Under each side arm of a spraying drone, a rod comes down and meets a level crossbar with two nozzles. Both are thin aluminium tubes, 22 mm in diameter with a 0.8 mm wall, and they meet at a right angle. Two clamping halves join them; this is one half. From the point where the axes cross, the crossbar has a 4 mm hole at 0 and the rod one at 26 mm, both square to the plane of the tubes and open on both sides. The rod ends 12 mm short of the crossing. A hose tee must be carried on one side: its lug lies 20 mm out from the tubes' plane, 8.5 mm up the rod, and takes a 2.9 mm screw. The load is a few newtons of nozzles and hose, plus knocks in handling. The nozzles must keep their aim, in contact with pesticide. 160,000 halves are needed a year.

Since the joint is square and symmetrical, both halves can be the same piece, and one mould does for all of them. Glass-filled nylon resists the knocks and takes thread-forming screws.

Each half has one screw seat and one boss with a pilot hole, in the corners between the tubes, 17.2 mm from both axes. Turned over about the rod, the seat meets the boss, so two 3.5 mm screws close the joint without nuts. The halves stop 0.4 mm short of the middle plane, which leaves 0.8 mm to squeeze the tubes.

On friction alone, a knock could turn the nozzles. A small peg in each bore enters the 4 mm hole of its tube by 2 mm and fixes the angle.

The shells reach 17 mm to each side along the crossbar and 36 mm up the rod, with walls of about 2.5 mm. A round stud carries the tee's lug. Only one of the two studs is used, a cheap price for a single mould.

The part in build123d (millimetres):

```python
"""Bar clamp, one half. The tubes' axes cross at the origin: the crossbar lies along x, the rod goes up toward +y, and z points out from their plane."""

import math
from collections import namedtuple
from build123d import *

DRAFT = 1.0
PIN_DRAFT = 0.6
CLEAR = {3: 3.4, 4: 4.5, 5: 5.5, 6: 6.4, 2.9: 3.3, 3.5: 3.9, 4.2: 4.7}  # clearance holes
PILOT = {2.9: 2.35, 3.5: 2.85, 4.2: 3.45}  # mouths of the pilots for thread-forming screws
CLAMP_WALL, CLAMP_GAP, CLAMP_SEAT, CLAMP_BOSS, CLAMP_REACH = 2.5, 0.4, 5, 9, 6.2
PEG_HOLE = 4
PEG_L = 2
BOOM_D = 22
BARB_Z = 19.5
TEE_STUD = 20
TEE_LUG = -11
UP, DOWN = Vector(0, 0, 1), Vector(0, 0, -1)
X, Y = Vector(1, 0, 0), Vector(0, 1, 0)
FOOTED = (Align.CENTER, Align.CENTER, Align.MIN)
CUT = Mode.SUBTRACT


def lean(height, angle=DRAFT):
    return abs(height) * math.tan(math.radians(angle))


def at(points, z):
    return [(x, y, z) for x, y in points]


def outline(corners, inset=0, on=Plane.XY):
    """A face from corners (x, y, radius), anticlockwise, drawn in by inset."""
    points, turns = [Vector(c[0], c[1]) for c in corners], []
    for k, (p, c) in enumerate(zip(points, corners)):
        a, b = (p - points[k - 1]).normalized(), (points[(k + 1) % len(points)] - p).normalized()
        bend = math.atan2(a.cross(b).Z, a.dot(b))
        inward, half = UP.cross(a + b).normalized(), abs(bend) / 2
        p = p + inward * (inset / math.cos(half))
        r = max(c[2] - math.copysign(1, bend) * inset, 0.5) if len(c) > 2 and c[2] else 0
        turns.append((p - a * r * math.tan(half), p + inward * math.copysign(r / math.cos(half) - r, bend), p + b * r * math.tan(half), r))
    edges = []
    for turn, following in zip(turns, turns[1:] + turns[:1]):
        edges += [Edge.make_three_point_arc(*turn[:3])] if turn[3] else []
        edges.append(Edge.make_line(turn[2], following[0]))
    return on * Face(Wire(edges))


def tiers(corners, rows, on=Plane.XY, mode=Mode.ADD, ruled=True):
    """A loft through one outline at rows of (height, inset)."""
    return loft([outline(corners, inset, on.offset(z)) for z, inset in rows], ruled=ruled, mode=mode)


def turned(profile, on=Plane.XY, mode=Mode.ADD):
    """A revolve of (radius, height[, corner radius]) about the normal of a plane."""
    return revolve(outline(profile, on=Plane(on.origin, on.x_dir, -on.y_dir)), Axis(on.origin, on.z_dir), mode=mode)


def pegs(places, d, length, way=UP, draft=0.0, mode=Mode.ADD):
    """Bosses that start with diameter d and narrow by the draft."""
    with Locations(*[Plane(p, z_dir=way) for p in places]):
        if draft:
            return Cone(d / 2, d / 2 - lean(length, draft), length, align=FOOTED, mode=mode)
        return Cylinder(d / 2, length, align=FOOTED, mode=mode)


def holes(places, d, depth, way=DOWN, draft=0.0):
    pegs(places, d, depth, way, draft, CUT)


Tee = namedtuple("Tee", "run_d run_l branch_d branch_l slant ears peg_at")
BAR_TEE = Tee(BOOM_D, 34, BOOM_D, 36, 0, (), 26)


def tee_screws(tee, hand=1):
    y, slant = tee.run_d / 2 + CLAMP_REACH, math.radians(hand * tee.slant)
    return [(y * math.tan(slant) + side * (tee.branch_d / 2 + CLAMP_REACH) / math.cos(slant), y) for side in (-1, 1)] + [(x, -y) for x in tee.ears]


def tee_bores(tee, hand, mode=CUT):
    pegs([(-tee.run_l / 2 - 8, 0, 0)], tee.run_d, tee.run_l + 16, X, mode=mode)
    turned([(0, 0), (tee.branch_d / 2 - 0.5, 0), (tee.branch_d / 2, tee.run_d / 2 + 0.3), (tee.branch_d / 2, tee.branch_l + 8), (0, tee.branch_l + 8)],
           Plane((0, 0, 0), DOWN, Y.rotate(Axis.Z, -hand * tee.slant)), mode)


tee = BAR_TEE
hand = 1
stud = True

screws = tee_screws(tee, hand)
heads = [p for p in screws if (hand > 0 if tee.slant else p[0] > 0)]
pilots = [p for p in screws if p not in heads]
branch = Plane((0, 0, 0), DOWN, Y.rotate(Axis.Z, -hand * tee.slant))
run, limb, end = tee.run_d / 2 + CLAMP_WALL, tee.branch_d / 2 + CLAMP_WALL - 0.2, tee.run_l / 2
with BuildPart() as half:
    turned([(0, -end - 2), (run, -end), (run, end), (0, end + 2)], Plane((0, 0, 0), DOWN, X))
    turned([(0, 0), (limb, 0), (limb, tee.branch_l), (0, tee.branch_l + 2)], branch)
    (left, y), (right, _), tip = *screws[:2], branch.z_dir * (tee.branch_l - 2)
    webs = [[(1 - end, 0), (end - 1, 0), (right + 3, y + 1), (tip.X + limb - 2, tip.Y - 2), (tip.X - limb + 2, tip.Y - 2), (left - 3, y + 1)]]
    if len(tee.ears) > 1:
        webs.append([(3 - end, -y - 11, 6), (end - 3, -y - 11, 6), (end - 1.5, 0), (1.5 - end, 0)])
    for web in webs:
        tiers(web, [(0, 0), (CLAMP_GAP + CLAMP_WALL, 0.1)])
    for places, height in ((heads, CLAMP_SEAT), (pilots, CLAMP_BOSS)):
        if places:
            pegs(at(places, 0), 9, height, UP, DRAFT)
    split(bisect_by=Plane.XY.offset(CLAMP_GAP))
    if stud:  # holds the hose tee
        pegs([(0, BARB_Z + TEE_LUG, TEE_STUD)], 7, 9, DOWN, -DRAFT)
        holes([(0, BARB_Z + TEE_LUG, TEE_STUD)], PILOT[2.9], 7.3, DOWN, PIN_DRAFT)
    tee_bores(tee, hand)
    if tee.peg_at:  # a peg for a hole in each tube
        pegs([(0, 0, tee.run_d / 2 - PEG_L), (0, tee.peg_at, tee.branch_d / 2 - PEG_L)], PEG_HOLE - 0.4, PEG_L + 0.5, UP, -4)
    for places, size in ((heads, CLEAR[3.5]), (pilots, PILOT[3.5])):
        if places:
            holes(at(places, CLAMP_GAP), size, CLAMP_BOSS, UP, PIN_DRAFT)

result = half.part
```
